- Holds a reducer's first ring gear and the motor rotor's front bearing on one axis, and keeps grease out of the motor.
- Datum: a ledge in the housing; heights run toward the output. The housing's bore is 75.6 mm above it and 72.5 mm just below.
- Sealed bearing: 17 × 26 × 5 mm, from -18 to -13 mm, entered from the motor side.
- Ring gear: 62.46 mm across, from -7 to -2.5 mm, on four 2 mm dowels.
- A loose spacer, 68.9 mm across, lies above it. A second ring gear starts at 3 mm.
- Planet carrier: 48 mm, turning from -11.4 mm up.
- Motor side: rotor bore 53.8 mm up to -9 mm; coil ends from 66.6 mm diameter up to -6.7 mm, their links from 69.6 mm up to -4.6 mm.
- Four 3 mm dowels lie half in the housing's 75.6 mm bore.
- Peak reaction: 30 N m. 1,500 a year.

The seat has to thread between a spinning rotor and the coil ends, so it is a stepped cup, turned from 7075-T6. The housing pilot and bearing seat are cut in one chucking; for the ring gear's seat the piece is held below the pilot.

Outside, the steps follow the motor: 52.6 mm inside the rotor, 65.6 mm inside the coil ends, 68 mm inside their links. The closest gaps are 0.5 mm, at the coil ends and over the rotor's front end. The wall inside the rotor is 1.2 mm thick.

A 1.1 mm partition joins the bearing seat to this wall and, with the bearing's seals, closes off the grease. It also stops the bearing's outer ring, which is bonded in.

A 3 mm flange rests on the ledge. Four half-round grooves in its rim take the long dowels: 30 N m / 4 / 37.8 mm = 200 N each. The seat is bonded in as well. Four smaller grooves hold the ring gear's dowels, for when heat loosens its press fit.

CAD program (CadQuery, mm):

```python
"""Gear seat. Its z = 0 is its underside, 18 mm below the housing's ledge; z runs toward the output.
The heights in the constants are the product's, in which the ledge lies at 45."""

from math import cos, radians, sin
import cadquery as cq


class Turned:
    """A turned blank. base: the height of its underside in the product, which is the piece's own z = 0.
    outside, inside: its steps from below, each (diameter, up to height) or (diameter, up to height, lower chamfer, upper chamfer);
    a negative chamfer fills an inside corner."""

    def __init__(self, base, outside, inside):
        self.base = base
        self.outside = outside
        self.inside = inside


EDGE = 0.3
SLIP = 0.03
KEY_PLAY = 0.04
STACK_TOP = 36
FRONT_BEARING_Z = 27
INPUT_RING_Z = 38
LEDGE_Z = 45
OUTPUT_RING_Z = 48
ROTOR_BEARING = (17, 26, 5)
FRONT_BEARING_TOP = FRONT_BEARING_Z + ROTOR_BEARING[2]
GEAR_BORE = 75.6
KEY_D = 3
KEY_L = 14
KEY_ANGLES = range(16, 360, 90)
SHORT_KEY_D, SHORT_KEY_L, SHORT_KEY_ANGLES = 2, 4, range(0, 360, 90)  # input ring gear
INPUT_WIDTH = 4.5
INPUT_RING_D = 62.4
INPUT_RING_TOP, SPACER_D = INPUT_RING_Z + INPUT_WIDTH, 69
GEAR_SEAT = Turned(FRONT_BEARING_Z, [(29.5, FRONT_BEARING_TOP), (52.6, STACK_TOP + 0.5), (65.6, 38.9), (68, 41.2), (72, LEDGE_Z), (GEAR_BORE - SLIP, OUTPUT_RING_Z)],
                   [(ROTOR_BEARING[1] + SLIP, FRONT_BEARING_TOP), (23, 33.1), (50.2, INPUT_RING_Z - 0.5), (58.5, INPUT_RING_Z), (INPUT_RING_D, INPUT_RING_TOP), (SPACER_D, OUTPUT_RING_Z)])


def polar(r, angle):
    return r * cos(radians(angle)), r * sin(radians(angle))


def circle_of(r, angles):
    return [polar(r, a) for a in angles]


def level(piece, height):
    """The workplane at a height of the product, in the piece's own coordinates."""
    return cq.Workplane("XY", origin=(0, 0, height - piece.base))


def contour(piece, inner=False):
    """(radius, z) along the outside or the bore of a blank, from below, with every outer corner chamfered."""
    steps, into = (piece.inside, 1) if inner else (piece.outside, -1)
    points, low = [], 0
    for k, (d, height, *given) in enumerate(steps):
        r, high = d / 2, height - piece.base
        rises = [into * (steps[n][0] - d) / 2 if 0 <= n < len(steps) else 1 for n in (k - 1, k + 1)]
        below, above = given or [max(0, min(EDGE, 0.6 * rise, 0.4 * (high - low))) for rise in rises]
        points += [(r + into * below, low), (r, low + abs(below))] if below else [(r, low)]
        points += [(r, high - abs(above)), (r + into * above, high)] if above else [(r, high)]
        low = high
    return points


def turned(piece):
    points = contour(piece) + contour(piece, inner=True)[::-1]
    return cq.Workplane("XZ").polyline(points).close().revolve(360, (0, 0, 0), (0, 1, 0))


def key_seats(plane, d, angles, seat, length):
    return plane.pushPoints(circle_of(d / 2, angles)).circle(seat / 2).extrude(length)


result = (
    turned(GEAR_SEAT)
    .cut(key_seats(level(GEAR_SEAT, GEAR_SEAT.base), GEAR_BORE, KEY_ANGLES, KEY_D + KEY_PLAY, OUTPUT_RING_Z - GEAR_SEAT.base))
    .cut(key_seats(level(GEAR_SEAT, INPUT_RING_TOP - SHORT_KEY_L), INPUT_RING_D, SHORT_KEY_ANGLES, SHORT_KEY_D + KEY_PLAY, KEY_L))
)
```
